At the front of a robot's forearm, the central drive rod has to pass its torque to a wrist that is plugged on and pulled off in service. The rod's end is 12.005 mm across and stands 9.5 mm out of a ball bearing whose inner ring is 14.9 mm across; the outer ring must not be touched. The wrist's shaft comes from the front with an involute spline, 8 mm, module 0.5, 14 teeth, with a pressure angle of 25° and a profile shift of -0.1 modules. When home, its end lies 10.5 mm from the bearing's face. Another shaft's end stands 23 mm from that face. The space around is a turning tube, 20.5 mm inside at its narrowest. Peak torque is 1.6 N m at 5,125 rpm. Make 1,500 a year.

The two shafts meet end to end, so a plain sleeve joins them: 22 mm long, 1 mm short of the next shaft. The first 10 mm grip the rod and the other 12 take the spline.

The rod's side is bored to 11.97 mm, which is 0.035 mm tight, and goes on warm. Even 0.01 mm of that would carry about 7 N m, four times the peak. The full fit strains the 1.9 mm wall past its yield point at the bore, so it must not be tighter. No key or screw is needed in a space that has no room for them.

Outside it is 15.8 mm. The 0.5 mm chamfer brings the end face down to 14.8 mm, so it bears on the bearing's inner ring only.

C45 is turned with both bores in one chucking, which keeps the spline true to the rod. The spline's end opens into the larger bore, so a broach passes right through.

The model, in FreeCAD:

```python
"""A6 sleeve."""

import math
import FreeCAD as App
import Part
from FreeCAD import Vector

LEAD = 0.5  # lead-in chamfer of every seat
WARM_SEAT = 0.03  # of a hub that goes on warm (S7)
A6_SPLINE_D, A6_SPLINE_MODULE = 8, 0.5  # involute teeth, hobbed like a gear's
SPLINE_ANGLE = 25
SPLINE_SHIFT = -0.1
SPLINE_LENGTH = 12
B6801_BORE = 12
OUTER = 15.8
SEAT_LENGTH = 10


def polar(r, angle):
    return r * math.cos(math.radians(angle)), r * math.sin(math.radians(angle))


def lean(height, angle):
    return height * math.tan(math.radians(angle))


def turned(*profile):
    """A solid of revolution about the z axis, through (diameter, height)."""
    points = [Vector(d / 2, 0, z) for d, z in profile]
    face = Part.Face(Part.makePolygon(points + points[:1]))
    return face.revolve(Vector(0, 0, 0), Vector(0, 0, 1), 360)


def half_tooth(module, teeth, r, pressure, thicker):
    """Half the angle of an involute tooth at that radius; it is thicker than half the pitch by so many modules."""
    def involute(angle):
        return math.tan(angle) - angle

    base = module * teeth / 2 * math.cos(math.radians(pressure))
    return (math.pi / 2 + thicker) / teeth + involute(math.radians(pressure)) - involute(math.acos(min(base / r, 1)))


def spline_corners(d, module):
    """The outline of the hub's hole; a tooth of the shaft lies on +x."""
    teeth = round(d / module) - 2
    thicker = 2 * lean(SPLINE_SHIFT, SPLINE_ANGLE)
    flank = [(size / 2, math.degrees(half_tooth(module, teeth, size / 2, SPLINE_ANGLE, thicker)))
             for size in (d - 3 * module - 0.1, teeth * module, d + 0.1)]
    return [polar(r, 360 * k / teeth + side * half) for k in range(teeth) for side in (-1, 1) for r, half in flank[::-side]]


seat = B6801_BORE - WARM_SEAT  # the hub shares its shaft's seat with that bearing
bore = A6_SPLINE_D - 3 * A6_SPLINE_MODULE
top = SEAT_LENGTH + SPLINE_LENGTH

piece = turned(
    (OUTER - 2 * LEAD, 0), (OUTER, LEAD), (OUTER, top - LEAD), (OUTER - 2 * LEAD, top),
    (bore + 2 * LEAD, top), (bore, top - LEAD), (bore, SEAT_LENGTH),
    (seat, SEAT_LENGTH), (seat, LEAD), (seat + 2 * LEAD, 0),
)

corners = [Vector(x, y, 0) for x, y in spline_corners(A6_SPLINE_D, A6_SPLINE_MODULE)]
# side -1 runs outwards and side 1 back inwards, so the outline goes once round the axis
spline = Part.Face(Part.makePolygon(corners + corners[:1])).extrude(Vector(0, 0, top))

result = piece.cut(spline).removeSplitter()
Part.show(result)
```
